Here the ion beam first meets earth potential, and this plate gives it its shape. Datum: beam axis, and the upper face of the carrier on which the plate lies.

- Beam to pass: 2 mm in x, 3 mm in y.
- Two dowel bushes, 3.97 mm in diameter, at x = ±12.2, rise 1.0 mm above the datum. The opening must be true to them within a few hundredths.
- Pillars 5.5 mm across clamp the plate round the bushes.
- Carrier: 32 mm in diameter, 1.52 mm thick, with a 7 x 18 mm window (long in y) and an edge notch at -y, 4 mm wide and 1.2 mm deep.
- The plate must show which side is -y, and nothing may hang below the carrier.
- Live screw heads lie 1.1 mm below the datum, inside the window.
- High vacuum, 150 °C bake.
- 600 a year.

Thin sheet suits a beam slit, since there is little edge for ions to strike, and the carrier and pillars keep it flat. It is 0.38 mm 304L, laser cut to the carrier's 32 mm, with a slit of 2 x 3 mm.

Accuracy comes from the reaming, not the laser. The plate is held between two jig plates with a blade in its slit while the 4 mm bush holes are reamed. The holes are therefore true to the slit, and 0.03 mm of play is left on the bushes.

At -y a tab 2.3 mm wide is folded down into the carrier's notch. It marks the side and keeps the plate from going on the wrong way round. It reaches 1.32 mm below the plate, so it ends 0.2 mm short of the carrier's underside. There is also a 2 mm hole at y = 6.5. The burrs are then removed.

The part in build123d (millimetres):

```python
"""Lower slit plate. The earthed slit, flat on the carrier; its tab marks the -y side."""

from build123d import *

FOIL = 0.38  # thickness of the sheet
CARRIER_D = 32
TAB_W, TAB_DROP, NOTCH_W, NOTCH_DEPTH = 2.3, 1.7, 4, 1.2
LOWER_SLIT, INDEX_HOLE_D, INDEX_HOLE_Y = (2, 3), 2, 6.5
PILLAR_PITCH = 24.4
DOWEL_D = 4
ON_BASE = (Align.CENTER, Align.CENTER, Align.MIN)
SHEET_BEND = 1.5
TAB_KNEE = (CARRIER_D - FOIL) / 2
INDEX_TAB = [(CARRIER_D / 2 - NOTCH_DEPTH, FOIL / 2), (TAB_KNEE, FOIL / 2), (TAB_KNEE, FOIL - TAB_DROP)]
PILLARS = [(-PILLAR_PITCH / 2, 0), (PILLAR_PITCH / 2, 0)]


def bent_strip(points, thickness, width):
    with BuildPart() as strip:
        with BuildLine(Plane.XZ) as line:
            FilletPolyline(*points, radius=SHEET_BEND * thickness)
        path = line.wire()
        with BuildSketch(Plane(path @ 0, x_dir=(0, 1, 0), z_dir=path % 0)):
            Rectangle(width, thickness)
        sweep(path=path)
    return strip.part


def slit_plate(d, slit, hole):
    with BuildPart() as plate:
        with BuildSketch():
            Circle(d / 2)
            Rectangle(*slit, mode=Mode.SUBTRACT)
        extrude(amount=FOIL)
        with Locations(*PILLARS):
            Hole(hole / 2)
    return plate.part


tab = bent_strip(INDEX_TAB, FOIL, TAB_W)
with BuildPart() as plate:
    add(slit_plate(CARRIER_D, LOWER_SLIT, DOWEL_D))
    with Locations((0, INDEX_HOLE_Y)):
        Hole(INDEX_HOLE_D / 2)
    with Locations((0, -CARRIER_D / 2)):
        Box(NOTCH_W, 2 * NOTCH_DEPTH, FOIL, align=ON_BASE, mode=Mode.SUBTRACT)
    add(tab, rotation=(0, 0, -90))

result = plate.part
```
